A wooden gear in a hand-turned automaton needs a bearing on its fixed brass stub. All positions are from the end face of the 6 mm sleeve that holds the stub.

The stub's journal is 4.35 mm across and 5 mm long, and ends at a 6 mm head that reaches from 5 to 6 mm. The gear lies from 2 to 6 mm, with a 7.5 mm bore cut in plywood. A drive pin runs through the gear with its nearest side 6.5 mm from the axis.

The gear must turn freely with 0.2 to 0.4 mm of end play and must not wobble: allow for 5.6 N on the pin, 8.4 mm out from the sleeve, and 2.8 N on the teeth. It runs at no more than 21 rpm and will not be oiled. At two per automaton, that is 120 a year.

Bare plywood would wear on the stub and change with humidity, so the bearing is acetal, which runs dry on brass.

The gear starts 2 mm from the sleeve. A flange 1.85 mm thick fills that gap, less 0.15 mm of float, and runs on the sleeve's face. At 10 mm across it backs the gear's face, so that the gear sits square on the bush, and stays 1.5 mm inside the pin. The sleeve's face is only 6 mm across, so it is the bore's length on the journal that holds the gear up against the overhung pin load.

The body reaches 2.85 mm into the gear, which makes 4.7 mm in all on a 5 mm journal, with 0.3 mm of end play. It stops short of the stub's head, which can then lie inside the gear.

The body is 7.55 mm, 0.05 mm over the bore, and is knurled to grip the wood. Pressing it in closes the hole, so the bore is reamed to 4.5 mm to leave a running fit on 4.35 mm. Between its chamfers, 4.25 mm of the bore bears on the journal. Pressing in takes at least 0.04 mm of the 0.15 mm of play in the body, but none at the face of the flange, which stays outside the gear. The gear can thus lean by up to (0.15 + 0.11)/2/4.25, or 1.75°, and the pin load tips it that far, one way and then the other as the load reverses: 0.6 mm at the rim of the larger gear, which is 38 mm across. That is a wobble, so the bush as drawn misses this need. Its bore must be turned to 4.3 mm instead, and reamed right through to 4.4 mm after pressing in. The play is then 0.05 mm and the lean 0.05/4.25, or 0.7°: 0.2 mm at the rim, less than the gear's end play.

The mean pressure is 8.4/(4.35 x 4.25) = 0.5 MPa. The loads also tilt the bush, by 5.6 x 6.0 + 2.8 x 1.6 = 38 N mm about the middle of that length, which adds 6 x 38/(4.35 x 4.25²) = 2.9 MPa at the ends of the bore: 3.4 MPa in all. At 21 rpm the journal slides at 0.005 m/s, and 3.4 x 0.005 = 0.017 MPa m/s is well under the 0.1 or so that dry acetal bears. Seat and bore are turned in one chucking, and the leading edges are chamfered 0.3 mm.

The part in OpenSCAD (millimetres):

```openscad
// Gear bush. The origin is on the gear's inner face, 2 mm from the sleeve's end face; the body points along +z, away from the sleeve.

$fn = 96;

BUSH_PRESS = 0.05;  // acetal in wood, with a knurl on top of it
FLOAT = 0.15;  // end float at each running face
// chamfers at the body's end, and in the bore at the flange
LEAD = 0.3;
FINE_LEAD = 0.15;
BORE_D = 4.5;
SEAT_D = 7.5;
GEAR_T = 4;
GEAR_X = 6;  // inner faces of the wooden gears; this and SLEEVE_X, the sleeve's end face, count from the sleeve's middle
SLEEVE_X = 4;
FLANGE_D = 10;
STUB_HEAD_T = 1;
GEAR_FLANGE_T = GEAR_X - SLEEVE_X - FLOAT;
STUB_JOURNAL_L = GEAR_X + GEAR_T - STUB_HEAD_T - SLEEVE_X;
GEAR_BUSH_L = STUB_JOURNAL_L - GEAR_FLANGE_T - 2 * FLOAT;

flange_d = FLANGE_D;
flange_t = GEAR_FLANGE_T;
length = GEAR_BUSH_L;

module bush() {
    bore_r = BORE_D / 2;
    seat_r = (SEAT_D + BUSH_PRESS) / 2;

    rotate_extrude()
        polygon([
            // flange
            [bore_r + FINE_LEAD, -flange_t],
            [flange_d / 2, -flange_t],
            [flange_d / 2, 0],
            // body
            [seat_r, 0],
            [seat_r, length - LEAD],
            [seat_r - LEAD, length],
            // bore
            [bore_r + LEAD, length],
            [bore_r, length - LEAD],
            [bore_r, -flange_t + FINE_LEAD]
        ]);
}

bush();
```
